- Job: main piece of a cable gland. It passes through an enclosure wall, holds a rubber sleeve, and closes that sleeve on a 10 to 14 mm cable when a cap is screwed down.
- Heights are from the end inside the enclosure.
- Wall: 22.8 mm hole, 1 to 3 mm thick. Entry 10 mm long, with a PG16 thread (22.5 x 1.411 mm, core 21.16) for a locknut. A 1 mm gasket, 29 mm outside, seals on the wall's outer face.
- Sleeve: rubber, 17.8 mm outside, 14.4 mm bore, 9 mm long, foot at 27 mm. Its bore ends are chamfered 0.7 mm.
- Cap: inside thread 23.5 x 2 mm; cone at 40° to the axis, narrowing from 21.1 mm at height 34.5 to 14.4 mm at 38.5 before tightening. It then moves down up to 3.8 mm.
- Spanner: 27 mm.
- Loads: 4 N m from the cap, 5 bar of water, 100 N cable pull.
- -40 to +100 °C; 200,000 a year.

Screwing the cap down moves it along the axis, so the body has to turn that into an inward squeeze. Its upper end is split into 18 fingers, 7.8 mm tall, ending at 36 mm where the cone meets them. The slots slant 40° from the radius, so the fingers move past each other.

Closing the tips from 18.7 to 14.4 mm strains the 1.35 mm roots by about 7 %. Plain PA6, conditioned with moisture, bends that far but keeps some set; a glass-filled grade would crack.

The slots would leak behind the sleeve. A rim of 15.45 mm inside a wall of 18.1 mm therefore squeezes the sleeve's 1.7 mm foot into 1.325 mm, and it rises 0.8 mm above the slots' ends. The throat inside the rim is 14.2 mm, clear of the largest cable.

It is injection moulded. Two slides form the threads and the 27 mm hexagon, and open before the fingers spring off the core. The slots are 0.8 mm wide for the mould's blades, and the bore below the throat widens downward by 1° of draft.

The model, in CadQuery:

```python
"""Body."""

from math import cos, pi, radians, sin, tan

import cadquery as cq

DRAFT, LEAD_IN = 0.5, 0.3
SPANNER = 27
CORNERS = 29.2
PG_D = 22.5
PG_CORE = 21.16
PG_LENGTH = 10
PG_START = 0.7
PG_END = 9
FLANGE_H, NECK_D, NECK_H, CROWN_H = 5, 20.8, 13.2, 7.8
FLANGE_TOP = PG_LENGTH + FLANGE_H
ROOT_Z = FLANGE_TOP + NECK_H
TIP_Z = ROOT_Z + CROWN_H
THREAD_D = 23.5
THREAD_START = FLANGE_TOP + 0.7
THREAD_END = ROOT_Z - 0.6
CROWN_MID_D, TIP_D, TIP_ROUND = 20.1, 18.7, 0.25
FINGERS, SLOT_SLANT, SLOT_L = 18, 40, 3.4
SLOT_W = 0.8  # wide enough for the mould's blades
BORE_D, BORE_DRAFT, THROAT_D, CRADLE_D, LIP_D, LIP_H = 15.5, 1, 14.2, 18.1, 17.6, 1.5
SEAT_Z, RIM_D, RIM_TOP_D, RIM_H = 27, 15.45, 14.9, 2
SLEEVE_D = 17.8
SLEEVE_BEVEL = 0.3


def taper(height, angle=DRAFT):
    return height * tan(radians(angle))


def revolved(points):
    """A solid turned about Z from (radius, height) points."""
    return cq.Workplane("XZ").polyline(points).close().revolve(360, (0, 0, 0), (0, 1, 0))


def faceted_band(flats, corners, height, sides=6):
    """A ring of flats with blunted corners, one of them on +X."""
    radius = flats / 2 / cos(pi / sides)
    points = [(radius * cos(2 * pi * i / sides), radius * sin(2 * pi * i / sides)) for i in range(sides)]
    flats_prism = cq.Workplane("XY").polyline(points).close().extrude(height)
    return cq.Workplane("XY").circle(corners / 2).extrude(height).intersect(flats_prism)


def thread_band(core, major, start, end):
    """An outside thread, plain at its major diameter, with a lead-in at each end."""
    return revolved([(0, start), (core / 2, start), (major / 2, start + 2 * LEAD_IN),
                     (major / 2, end - 2 * LEAD_IN), (core / 2, end), (0, end)])


def body_barrel():
    return (
        cq.Workplane("XZ")
        .moveTo(0, 0)
        .lineTo(PG_CORE / 2, 0)
        .lineTo(PG_CORE / 2, PG_LENGTH)
        .lineTo(NECK_D / 2, FLANGE_TOP)
        .lineTo(NECK_D / 2, ROOT_Z)
        .threePointArc((CROWN_MID_D / 2, ROOT_Z + CROWN_H / 2), (TIP_D / 2, TIP_Z))
        .lineTo(0, TIP_Z)
        .close()
        .revolve(360, (0, 0, 0), (0, 1, 0))
        .edges(">Z")
        .fillet(TIP_ROUND)
    )


def body_outside():
    return (
        body_barrel()
        .union(faceted_band(SPANNER, CORNERS, FLANGE_H).translate((0, 0, PG_LENGTH)))
        .union(thread_band(PG_CORE, PG_D, PG_START, PG_END))
        .union(thread_band(NECK_D, THREAD_D, THREAD_START, THREAD_END))
    )


def body_hollow():
    """Bore, channel for the sleeve's foot, and the fingers' inner faces."""
    rim_top = SEAT_Z + RIM_H
    return revolved([
        (0, 0), (BORE_D / 2 + taper(SEAT_Z, BORE_DRAFT), 0), (BORE_D / 2, SEAT_Z - RIM_H),
        (THROAT_D / 2, SEAT_Z), (THROAT_D / 2, rim_top),
        (RIM_TOP_D / 2, rim_top), (RIM_D / 2, rim_top - 2 * LEAD_IN), (RIM_D / 2, SEAT_Z),
        (CRADLE_D / 2 - SLEEVE_BEVEL, SEAT_Z), (CRADLE_D / 2, SEAT_Z + SLEEVE_BEVEL), (CRADLE_D / 2, rim_top),
        (SLEEVE_D / 2, TIP_Z - LIP_H), (LIP_D / 2, TIP_Z), (0, TIP_Z),
    ])


def finger_slots():
    """Slanted slots let the fingers close like an iris."""
    slot = (
        cq.Workplane("XY")
        .transformed(rotate=(0, 0, SLOT_SLANT))
        .rect(SLOT_L, SLOT_W)
        .extrude(CROWN_H + 1, taper=-DRAFT)  # runs out above the tip
        .val()
    )
    return (
        cq.Workplane("XY", origin=(0, 0, ROOT_Z))
        .polarArray(TIP_D / 2, 0, 360, FINGERS)
        .eachpoint(lambda loc: slot.moved(loc), useLocalCoordinates=True)
    )


body = body_outside().cut(body_hollow()).cut(finger_slots())

result = body
```
